- Closes the hand hole in a robot's hollow cast arm, through which cables are guided.
- Interface: Ø75 hole in the middle of a flat machined pad of Ø115, with four M6 threads on Ø96.
- Load: none but a knock in handling. The arm swings fast, so it may not rattle.
- Dust and splashes outside. The cable way inside is open and drains, so no tight seal is asked.
- Taken off only for work on the cables; 300 are needed a year.

This asks for a flat lid and no more. I cut a disc from 3 mm mild steel sheet by laser, which needs no tool of its own at 300 a year, and powder-coat it in the arm's colour.

The disc measures Ø112, 1.5 mm inside the pad's rim all round, so no edge stands out. It overlaps the hole by 18.5 mm.

Four 6.6 mm holes on Ø96 match the threads. The 10 mm screw heads end 3 mm inside the disc's edge. Four screws on a machined pad hold the sheet flat and quiet.

There is no fold, rib or gasket: the disc spans only 75 mm, and the room behind it drains.

The model, in build123d:

```python
"""Arm cover."""

from collections import namedtuple
from math import copysign, pi
from build123d import *

Z = Vector(0, 0, 1)
SHEET = 3
BEND_K = 0.38
CLEAR = {3: 3.4, 4: 4.5, 5: 5.5, 6: 6.6, 8: 9, 10: 11, 12: 13.5, 16: 17.5, 20: 22}
COVER_D = 112
COVER_PCD = 96
Blank = namedtuple("Blank", "face threads bends thickness", defaults=[SHEET])
ALLOWANCE = pi / 2 * SHEET * (1 + BEND_K)


def arm_cover_blank():
    with BuildSketch() as cover:
        Circle(COVER_D / 2)
        with PolarLocations(COVER_PCD / 2, 4, 45):
            Circle(CLEAR[6] / 2, mode=Mode.SUBTRACT)
    return Blank(cover.face(), [], [])


blank = arm_cover_blank()

with BuildPart() as flat:
    extrude(blank.face, blank.thickness, dir=Z)
    for spots, thread in blank.threads:
        with Locations(*spots):
            Hole(thread / 2)
part = flat.part
for bend in reversed(blank.bends):
    start, along, up = Vector(bend.start), Vector(bend.end) - Vector(bend.start), copysign(1, bend.angle)
    across = Z.cross(along).normalized()
    root = start - across * ALLOWANCE / 2
    joint = Face(Wire.make_polygon([root, root + along, root + along + Z * SHEET, root + Z * SHEET]))
    flap, rest = (part - Solid.extrude(joint, across * ALLOWANCE)).solids().sort_by_distance(start + along / 2 + across * ALLOWANCE)
    hinge = Axis(root + Z * SHEET * (0.5 + 1.5 * up), along * up)
    part = rest + [Solid.revolve(joint, 90, hinge), flap.translate(-across * ALLOWANCE).rotate(hinge, 90)]

result = part
```
